The upright cross-wall in the head of a driverless pallet truck guides the lift and joins the head frame together. Datum: truck centreline and floor.

- Two profile rails, 23 mm wide and 260 long, stand behind it at x ±80, from z 35, with fixing holes every 60 mm. They must be parallel.
- A nut housing 92 mm wide moves in it from z 94 to 221 and needs a bottom stop with 2 mm buffers. Its 62 mm nut hangs below; a 57 mm bearing housing stands above.
- A horizontal plate 108 mm wide, underside at z 248, brings 10.4 kN down onto it.
- Lift links push up 3.7 kN each at x ±201, z 190; wheel springs push up 2.4 kN each at x ±243.
- It stands on a base plate at z 28. The deck's underside is at z 303.
- It carries electrical units in front, and hoisting eyes. Behind, it carries two lift end switches, a pallet sensor and, for each fork's cable loop, an M12 socket and two guides.
- Equipment trays lie beside it from x ±205, just above z 222.
- Indoor use; 200 a year.

One flat plate can be rail bed, frame wall and mounting panel, so I laser-cut it from 12 mm S355. A 68 mm slot clears the nut and the bearing housing. It widens to 98 mm between z 92 and 228 for the nut housing, and the lower ledges are the bottom stop.

The horizontal plate rests on 20 mm of edge at each side of the slot. The inner 15 mm are a lip, 20 mm high, over the wider part of the slot. Even with a side's 5.2 kN all at its tip, the lip bends at 98 MPa, well under the 355 MPa at which S355 yields. The outer forces bend the wall about its middle by roughly 1.1 kN m. Over the 204 mm between sill and horizontal plate that is 5.4 kN, or 11 MPa in the 42 by 12 mm sill.

Welding would spoil the rails' alignment. Their seats are therefore milled 1 mm deep afterwards in one set-up, each with a shoulder on its inner side. Two M8 threads in the top edge take eye bolts for hoisting. The collar of a DIN 580 M8 eye bolt is 20 mm across and must seat fully, but the edge is only 12 mm wide and would leave 4 mm of the collar in the air on each side. So each thread has a steel pad 22 mm square and 5 mm thick, welded to the edge at both ends and tapped through, 11 mm into the wall; it stays 2 mm under the deck.

The model, in CadQuery:

```python
"""Bulkhead. Carries the lift's rails behind and the electrical units in front.

Drawn flat: x runs across from the truck's centreline, y is the height above the floor (the brief's z), and z points forward from the rear face, which is z = 0.
"""

import cadquery as cq

EYE_SCREWS = 26
LOOP_X = 114
LOOP_Z = (42, 170)
FENCE_X = (110, 177)
FENCE_Z = 190
FENCE_HOLES = [(12, -15), (12, 15)]
BASE_LOW, BASE_T = 20, 8
BASE_TOP = BASE_LOW + BASE_T
BULK_Y, BULK_T, BULK_HALF, BULK_TOP, BULK_STEP = 209, 12, 222, 296, 200
BULK_SLOT, BULK_SILL, BULK_SILL_R, BULK_WAY, BULK_LEDGE = 34, 70, 10, 49, (92, 228)  # the slot in which the ball nut runs; its lower ledge is the lift's bottom stop
HOIST_X, HOIST_THREAD, FIXTURE_HOLES = 125, (8, 16), [(x, z) for x in (-140, 140) for z in (100, 240)]
HOIST_PAD = (22, 5)  # side and thickness; an M8 eye bolt's collar is 20 across
BULK_REAR = BULK_Y + BULK_T
LIMIT_Z = 214
LIMIT_TOP = LIMIT_Z + BASE_T
RAIL_X = 80
RAIL_Y = 220
RAIL_LOW = 35
RAIL_L = 260
RAIL_W = 23
RAIL_PITCH = 60
RAIL_HOLES = [RAIL_LOW + RAIL_L / 2 + k * RAIL_PITCH for k in range(-2, 3)]
LIFT_PLATE_Z = 248
LIFT_PLATE_HALF = 54
SWITCHES, SWITCH_SCREWS, PALLET_EYE_Z = ((44, 50), (116, 276)), 14, 48
UNIT_X = (105, 143, 181)
UNIT_Z = 225
UNIT_PITCH = 122
BRANCH_X = -71
FUSES_AT = (129, 278)
CLEAR = {3: 3.4, 4: 4.5, 5: 5.5, 6: 6.6, 8: 9, 10: 11}
SIDES = (-1, 1)


def plus(*points):
    return tuple(map(sum, zip(*points)))


def both(half):
    """An outline's right half, with its mirror image before it."""
    return [(-x, y) for x, y in reversed(half)] + list(half)


UNIT_SCREWS = [(x, UNIT_Z + k * UNIT_PITCH / 2) for x in (*(-x for x in UNIT_X), BRANCH_X) for k in SIDES] + [plus(FUSES_AT, (k * UNIT_PITCH / 2, 0)) for k in SIDES]
SWITCH_HOLES = [(x, z + k * SWITCH_SCREWS / 2) for x, z in SWITCHES for k in SIDES]
PALLET_EYE_HOLES = [(k * EYE_SCREWS / 2, PALLET_EYE_Z) for k in SIDES]
FENCE_SCREWS = [(s * (fence_x - k * x), FENCE_Z + z) for k, fence_x in zip(SIDES, FENCE_X) for s in SIDES for x, z in FENCE_HOLES]

half = [(BULK_HALF, BASE_TOP), (BULK_HALF, LIMIT_TOP), (BULK_STEP, LIMIT_TOP), (BULK_STEP, BULK_TOP), (LIFT_PLATE_HALF + 0.5, BULK_TOP),
        (LIFT_PLATE_HALF + 0.5, LIFT_PLATE_Z), (BULK_SLOT, LIFT_PLATE_Z), (BULK_SLOT, BULK_LEDGE[1]), (BULK_WAY, BULK_LEDGE[1]), (BULK_WAY, BULK_LEDGE[0]), (BULK_SLOT, BULK_LEDGE[0]), (BULK_SLOT, BULK_SILL)]
plate = (
    cq.Workplane("XY")
    .polyline(both(half)).close()
    .extrude(BULK_T)
    .edges("|Z").edges(">Y").fillet(5)
    .edges("|Z").filter(lambda e: abs(e.Center().y - BULK_SILL) < 0.01).fillet(BULK_SILL_R)
    .edges("|Z").filter(lambda e: abs(abs(e.Center().x) - BULK_WAY) < 0.01).fillet(3)
)

for d, places in (
    (CLEAR[6], FIXTURE_HOLES),
    (6, [(s * RAIL_X, z) for s in SIDES for z in RAIL_HOLES]),
    (4, UNIT_SCREWS + FENCE_SCREWS),
    (3, SWITCH_HOLES),
    (CLEAR[3], PALLET_EYE_HOLES),
    (12, [(s * LOOP_X, LOOP_Z[0]) for s in SIDES]),  # M12 x 1.5, for the loops' sockets
):
    plate = plate.cut(cq.Workplane("XY").pushPoints(places).circle(d / 2).extrude(BULK_T))

# rail seats, with the shoulder on the inner side
seats = (
    cq.Workplane("XY")
    .pushPoints([(s * (RAIL_X + 0.5), BULK_TOP / 2) for s in SIDES])
    .box(RAIL_W + 1, BULK_TOP + 2, BULK_REAR - RAIL_Y, centered=(True, True, False))
)

# pads for the eye bolts' collars, welded on at both ends before tapping
pads = (
    cq.Workplane("XY", origin=(0, BULK_TOP, BULK_T / 2))
    .pushPoints([(s * HOIST_X, 0) for s in SIDES])
    .box(HOIST_PAD[0], HOIST_PAD[1], HOIST_PAD[0], centered=(True, False, True))
)

# for DIN 580 eye bolts, under the deck; a third sling goes round the forks
threads = (
    cq.Workplane("XZ", origin=(0, BULK_TOP + HOIST_PAD[1], BULK_T / 2))
    .pushPoints([(s * HOIST_X, 0) for s in SIDES])
    .circle(HOIST_THREAD[0] / 2)
    .extrude(HOIST_THREAD[1])
)

result = plate.cut(seats).union(pads).cut(threads)
```
